A stove's door handle is a plain steel rod, 12 mm in diameter. Its last 157 mm are straight and end free. The other end screws into the hot door, so the rod itself gets too warm to hold. We want a grip for a bare hand on the free end.

The user turns the handle with up to 60 N, and a stumble can put 200 N on it in any direction. The grip must not slide off or turn loose in use. It should go on last, after painting, without screws or glue, and it has to put up with years of heat and soot. We need 3,000 a year.

Little contact with the rod and plenty of air keep a grip cool. An open coil gives both: 3 mm spring steel wire, wound by machine at 4.2 mm pitch, which leaves 1.2 mm between turns. Nickel plating protects it where paint would wear off.

The first four turns form a neck with an 11.7 mm bore. On the 12 mm rod they are sprung open by 0.3 mm and hold by their own grip, so the part is simply twisted on.

Beyond the neck the coil swells to 42 mm outside, a handful, and stands clear of the rod. It closes in again to a bore of about 17 mm at the end. Twenty turns make it 87 mm long over the wire. The rod runs on inside into the last turn, so under a 200 N knock the coil gives a little and then rests on the rod.

CAD program (CadQuery, mm):

```python
"""Door grip."""

from math import cos, pi, sin
import cadquery as cq

DOOR_GRIP = (3, 4.2, (7.35, 7.35, 7.35, 11, 14.5, 18, 19.5, 19, 17, 13.5, 9))


def half_turns(radii):
    """The radius of each half turn of a coil grip."""
    return [round(a + (b - a) * k / 4, 2) for a, b in zip(radii, radii[1:]) for k in range(4)]


def coil(wire, pitch, radii):
    """A barrel-shaped winding whose neck grips its rod."""
    points, x = [], radii[0]
    for i, r in enumerate(half_turns(radii)):
        centre = x - r * (-1) ** i
        points += [(centre + r * cos(pi * (i + k / 6)), r * sin(pi * (i + k / 6)), pitch * (i + k / 6) / 2) for k in range(6)]
        x = 2 * centre - x
    path = cq.Workplane("XY").spline(points + [(x, 0, pitch * (i + 1) / 2)])
    start = cq.Plane(origin=points[0], normal=path.val().tangentAt(0))
    return cq.Workplane(start).circle(wire / 2).sweep(path, isFrenet=True)


result = coil(*DOOR_GRIP)
```
